- Needed: 12 a year, four per vehicle.
- Two of these carry each sprung drive wheel. They slide on fixed upright posts, 50 mm across and 560 mm apart.
- Datum: the underside of the 20 mm plate that the tubes pass through and are joined to.
- A coil spring, 82 mm inside, stands on the plate's top round the tube.
- Each end takes a pressed bronze bush: 60 mm seat, 45 mm deep, with a flange 10 mm thick outside, whose outer 5 mm holds a wiper.
- The fixed stop above is at +179. Leave 15 mm of travel to it.
- Below, bush, travel and the post's end cap with its screw (26 mm together) must stay above -100.
- Grease comes through a 5 mm way at +10, from the plate's outer end.
- Load: 1,440 N sideways per tube, at floor level, 363 mm below the datum.
- Water and grit.

Sideways push at the floor tilts the tube on its post, so I want the bushes far apart. Under the upper stop, 15 of travel and a 10 flange put the top at +154. The bottom goes to -41, which makes 195 mm and sets the bushes' working centres 155 apart. The moment is 1,440 x 0.42 = 605 N m, or 3.9 kN at each bush, with 0.7 kN more on the lower.

The tube is 76 outside, which leaves 3 mm inside the spring, and 60 inside for the bushes: a wall of 8. Bending beside the plate stays near 15 MPa.

It is sawn from S355 tube with a smaller bore. The pair is welded in a jig, from below and in a chamfer on top, and then bored at the posts' pitch. That removes the welds' distortion. A 4 mm hole, 51 from the lower end, meets the grease way and fills the space between the bushes. Small chamfers lead them in.

Welded from below only, the joint would be open above the grease way. The plate's hole is 76.3, and the 0.15 mm gap round the tube would let grease out under the spring before it is pressed through the bushes, which have only 0.05 round the post. It would also let water in. So the weld on top runs all round, and is kept below the plate's top so that the spring sits flat. I ask the plate's designer for its chamfer: 3 mm on top of both holes, in place of the 0.4 lead-in.

The model, in FreeCAD:

```python
"""Guide tube. z = 0 is its lower end, 41 below the plate's underside; +x points to the plate's outer end. Welded from below, and sealed on top by a weld sunk in the plate's chamfer, so that the spring sits flat; a nipple in the plate's end fills the room between its bushes with grease."""

import FreeCAD as App
import Part
from FreeCAD import Vector

DECK = 670
DECK_T = 8
FRAME_TOP = DECK - DECK_T
BEAM = (100, 4)
FRAME_UNDER = FRAME_TOP - BEAM[0]
PLATE_T = 20
PAD_Z = FRAME_UNDER - PLATE_T
RACE_Z = 317
GEAR_Z = RACE_Z
GEAR_H = 46
HANG_Z = GEAR_Z + GEAR_H
TRAVEL = 15
POST_SEAT = 60
POST_BUSH = (55, 70, 10)
GUIDE = (76, 8.5)
GUIDE_L = 195
GREASE_WAY = 4
GUIDE_Z = PAD_Z - TRAVEL - POST_BUSH[2] - GUIDE_L
GREASE_Z = HANG_Z + PLATE_T / 2 - GUIDE_Z
UP = Vector(0, 0, 1)
DOWN = Vector(0, 0, -1)
RIGHT = Vector(1, 0, 0)
LEAD_IN = 0.4  # at the mouths of bores


def lead_in(piece, d, points, z, way):
    """Chamfers the mouths of bores that go from height z along way."""
    for x, y in points:
        piece = piece.cut(Part.makeCone(d / 2 + LEAD_IN, d / 2 - LEAD_IN, 2 * LEAD_IN, Vector(x, y, z), way))
    return piece


def ring(bore, outside, width):
    return Part.makeCylinder(outside / 2, width).cut(Part.makeCylinder(bore / 2, width))


tube = ring(POST_SEAT, GUIDE[0], GUIDE_L)
for z, way in ((0, UP), (GUIDE_L, DOWN)):
    tube = lead_in(tube, POST_SEAT, [(0, 0)], z, way)
tube = tube.cut(Part.makeCylinder(GREASE_WAY / 2, GUIDE[0], Vector(0, 0, GREASE_Z), RIGHT))

result = tube.removeSplitter()
Part.show(result)
```
